Holds the fixed end of a ball screw in a linear module. The belt pulley sits just behind it, so the bearings take thrust and side pull.

Datum: the block's front face, on the screw's axis; x to the rear.

- Bearings: a pair with spacer, outside 28, 21 long in all, starting at x 1.5. A cover on the front presses them rearward with about 9 kN; its four M3 lie on a 30 square.
- Base floor at z -27: four M5 from below, 11 along by 16 across, about x 10.5.
- Belt housing against the rear face at x 22: a 34 H7 bore, 5.5 deep, must be centred on the screw; four M5 on a 30 square.
- A rotating collar, 17 in diameter, passes out at the rear.
- Thrust 2,080 N peak either way; belt pull 180 N at x 49.
- The carriage passes over it with an opening 42 wide, up to z +24.5.
- Yearly need: 1,000.

Bearing seat, sole and pilot must agree with each other, so the block is milled from 6061-T6, with seat and sole bored and cut in one set-up.

It is 40 wide and ends at z +20, which leaves 1 mm each side in the carriage's opening. The 28 H7 seat is 22.5 deep and ends on a shoulder bored 23.5, which clears the collar. The shoulder runs on into the pilot, 5 long, and is 4.5 thick.

Clamping and peak thrust together press it with about 11 kN. The weakest section is the ring between 28 and 34 diameter where the pilot starts: 11,000 / 292 mm² is about 38 MPa in pull. Bending adds more: the bearing pushes on the shoulder at about 25.5 diameter, 2.75 inside the middle of this 3 mm wall. Were the wall to take it all, that would be 11,000 × 2.75 / (π × 31 × 3² / 6), about 207 MPa, or 245 with the pull. 6061-T6 yields at 240 or a little more, so the seat's inner corner comes near yield. The wall as a whole gives way only at about 1.6 times this load, and the shoulder, a stiff hoop, takes part of the bending. So it holds, but with no great margin: the 9 kN must not be raised.

The M3 in front and the M5 behind share the 30 square, so the M3's drilling runs right through and the M5's larger one follows it from behind. The M5 threads are 9.5 deep.

CAD program (CadQuery, mm):

```python
"""Rear block. Origin: front face, on the screw's axis."""

from math import radians, tan
import cadquery as cq

PITCH = {3: 0.5, 4: 0.7, 5: 0.8, 6: 1}
EDGE, SLIP = 0.5, 0.03  # lead-in; play of a pilot or ring, on the diameter
RUN_ON, DRILL_POINT = 3, 118  # pitches that a tap drill runs past its thread; its point
SCREW_Z = 36
BASE_L = 434
SEAT_Z = 9
BLOCK_CHAMFER = 1.5
REAR_L, REAR_W, REAR_HOLES, REAR_THREAD = 22, 40, 30, 9.5  # it stands between the guide blocks' paths
REAR_SCREW_X = 422.5
REAR_SCREWS = (11, 16)
REAR_X, REAR_TOP_Z = BASE_L - REAR_L, SCREW_Z + REAR_W / 2
PILOT_D, PILOT_L, SHOULDER_BORE = 34, 5, 23.5
RETAINER_SPIGOT = 2
RETAINER_THREAD = 7.5
RETAINER_GAP = 0.5  # the bearing cover stands off the block, so its four M3 squeeze the outer rings: 9 kN at 1.2 N m
FIXED = (12, 28, 8)
COLLAR_L = 5
RETAINER_X = REAR_X - RETAINER_GAP
FIXED_X = RETAINER_X + RETAINER_SPIGOT
FIXED_L = 2 * FIXED[2] + COLLAR_L
FIXED_SEAT_L = FIXED_X + FIXED_L - REAR_X


def rear_face(x=0):
    """Workplane that looks along +X, drawn in Y and height."""
    return cq.Workplane("YZ", origin=(x, 0, 0))


def underside(x=0, y=0, z=0):
    """A workplane on a face that looks down."""
    return cq.Workplane(cq.Plane(origin=(x, y, z), xDir=(1, 0, 0), normal=(0, 0, -1)))


def tap(size, depth):
    """A threaded hole, down from the origin, that ends in the drill's point."""
    core = (size - PITCH[size]) / 2
    end = depth + RUN_ON * PITCH[size]
    return (
        cq.Workplane("XZ")
        .polyline([
            (0, 0),
            (size / 2, 0),
            (size / 2, -depth),
            (core, -depth),
            (core, -end),
            (0, -end - core / tan(radians(DRILL_POINT / 2))),
        ])
        .close()
        .revolve(360, (0, 0, 0), (0, 1, 0))
        .val()
    )


block = (
    cq.Workplane("XY")
    .box(REAR_L, REAR_W, REAR_TOP_Z - SEAT_Z, centered=(False, True, False))
    .translate((0, 0, SEAT_Z - SCREW_Z))
    .edges("|X and >Z")
    .chamfer(BLOCK_CHAMFER)
)
pilot = rear_face(REAR_L).circle((PILOT_D - SLIP) / 2).extrude(PILOT_L)
block = block.union(pilot).faces(">X").edges().chamfer(EDGE)

# housing seat 7001, H7
block = block.copyWorkplane(rear_face()).circle(FIXED[1] / 2).cutBlind(FIXED_SEAT_L)
block = block.faces("<X").edges("%CIRCLE").chamfer(EDGE)
block = block.copyWorkplane(rear_face()).circle(SHOULDER_BORE / 2).cutBlind(REAR_L + PILOT_L)

# bearing cover
block = (
    block.copyWorkplane(rear_face())
    .rarray(REAR_HOLES, REAR_HOLES, 2, 2)
    .circle((3 - PITCH[3]) / 2)
    .cutBlind(REAR_L)
)
block = (
    block.copyWorkplane(rear_face())
    .rarray(REAR_HOLES, REAR_HOLES, 2, 2)
    .circle(3 / 2)
    .cutBlind(RETAINER_THREAD)
)

thread = tap(5, REAR_THREAD)
# belt housing
block = block.cut(
    rear_face(REAR_L)
    .rarray(REAR_HOLES, REAR_HOLES, 2, 2)
    .eachpoint(lambda loc: thread.moved(loc), True)
)
# base
block = block.cut(
    underside(REAR_SCREW_X - REAR_X, 0, SEAT_Z - SCREW_Z)
    .rarray(*REAR_SCREWS, 2, 2)
    .eachpoint(lambda loc: thread.moved(loc), True)
)

result = block
```
